This part covers the top of a clean-room cabinet, above a fan filter unit that draws room air through it. The unit is changed from above every three years, so the cover must come off easily.

Datum: the frame's left rear outer corner; x to the right, y forward.
- The frame is 1,637 mm wide. In front, the fascia's flange ends at y 736.
- M4 threads in the frame: x 98.5 and 1,538.5, at y 25 and 722.
- Lifting blocks, 50 × 50 mm, stand 1.5 mm above the frame at its four corners: y 0 to 50 and 710 to 760, flush with its sides. They must stay open for eye bolts.
- The fan's inlet, 232 mm across, is at (743.5, 345), 46.5 mm below. It draws 980 m³/h. It has no guard, and the fan's wheel starts 10 mm under it.
- The side and back panels lie against the frame and rise 1.5 mm above it, round this part. They are painted; 60 a year.

Whoever changes the filter lifts this off at head height, so weight picks the metal. In 1.5 mm aluminium the sheet weighs about 4.4 kg; in steel it would be near 12.9 kg.

It is a flat blank of 1,634 × 732 mm, with no bends. Its corners are notched round the lifting blocks with 3 mm of play, and at 1.5 mm its top is level with theirs.

For the fan I cut 80 slots of 145 × 8 mm in a field centred on its inlet. Fingers set their width: the fan's wheel turns 58 mm below the sheet's top, and ISO 13857 asks for 100 mm behind an 11 mm slot, but only 20 mm behind one of 8 mm. The slots add up to 0.092 m², so 0.27 m³/s passes at 3.0 m/s, slow enough to cost the fan little pressure.

Four M4 flange screws hold it. Their 6 mm holes let it shift by 1 mm each way to suit a welded frame, so I left 1.5 mm to the panels at its sides and back. With only 0.5 mm there it couldn't shift that far, and on a frame over 1 mm too narrow it wouldn't go in. Laser cutting makes everything in one go; powder coat follows.

The model, in CadQuery:

```python
"""Roof.

Its origin is the middle of its underside, at (818.5, 367.5) from the brief's datum; x runs to the right, y to the rear and z up.
The constants count from the cabinet's own origin, at (553.5, 800) from that datum, also with y to the rear.
"""

import cadquery as cq

PANEL_HOLE = 6

LEFT, RIGHT = -555, 1085
BACK = 800
MIDDLE = (LEFT + RIGHT) / 2
SHEET, PANEL_GAP, SKIN = 1.5, 3, 30  # SKIN: from the cabinet's front to a wall, WALL_T thick, that stands before the frame
TUBE, WALL_T = 50, 10
FRAME_X, FRAME_Y = (LEFT + SHEET, RIGHT - SHEET), (SKIN + WALL_T, BACK)
LEFT_POST, RIGHT_POST = FRAME_X[0] + TUBE / 2, FRAME_X[1] - TUBE / 2
FRONT_POST, REAR_POST = FRAME_Y[0] + TUBE / 2, BACK - TUBE / 2
ROBOT_Y = 455
TOP_SCREW_X = (MIDDLE - 720, MIDDLE + 720)
FASCIA_DEPTH = 64
PANEL_SCREW_Y = (FRONT_POST + 13, REAR_POST)
ROOF = (FRAME_X[1] - FRAME_X[0] - 3, BACK - FASCIA_DEPTH - PANEL_GAP - 1)  # 1.5 short of the panels at both ends and behind, so that it can shift by 1
ROOF_AT = (MIDDLE, BACK - 1.5 - ROOF[1] / 2)
FFU_AT = (190, ROBOT_Y)


def seen(xs, ys):
    """Every point with one of these x and y, in the coordinates of the roof."""
    return [(x - ROOF_AT[0], y - ROOF_AT[1]) for x in xs for y in ys]


fan = (FFU_AT[0] - ROOF_AT[0], FFU_AT[1] - ROOF_AT[1])
lifting_notch = TUBE + 2 * PANEL_GAP

roof = (
    cq.Workplane("XY")
    .box(*ROOF, SHEET, centered=(True, True, False))
    .faces(">Z").workplane(origin=(*fan, SHEET))
    .rarray(160, 20, 4, 20)
    .slot2D(145, 8)  # no wider: they keep fingers off the fan's wheel
    .cutThruAll()
    .faces(">Z").workplane(origin=(0, 0, SHEET))
    .pushPoints(seen((LEFT_POST, RIGHT_POST), (FRONT_POST, REAR_POST)))
    .rect(lifting_notch, lifting_notch)
    .cutThruAll()
    .faces(">Z").workplane(origin=(0, 0, SHEET))
    .pushPoints(seen(TOP_SCREW_X, PANEL_SCREW_Y))
    .hole(PANEL_HOLE)
)

result = roof
```
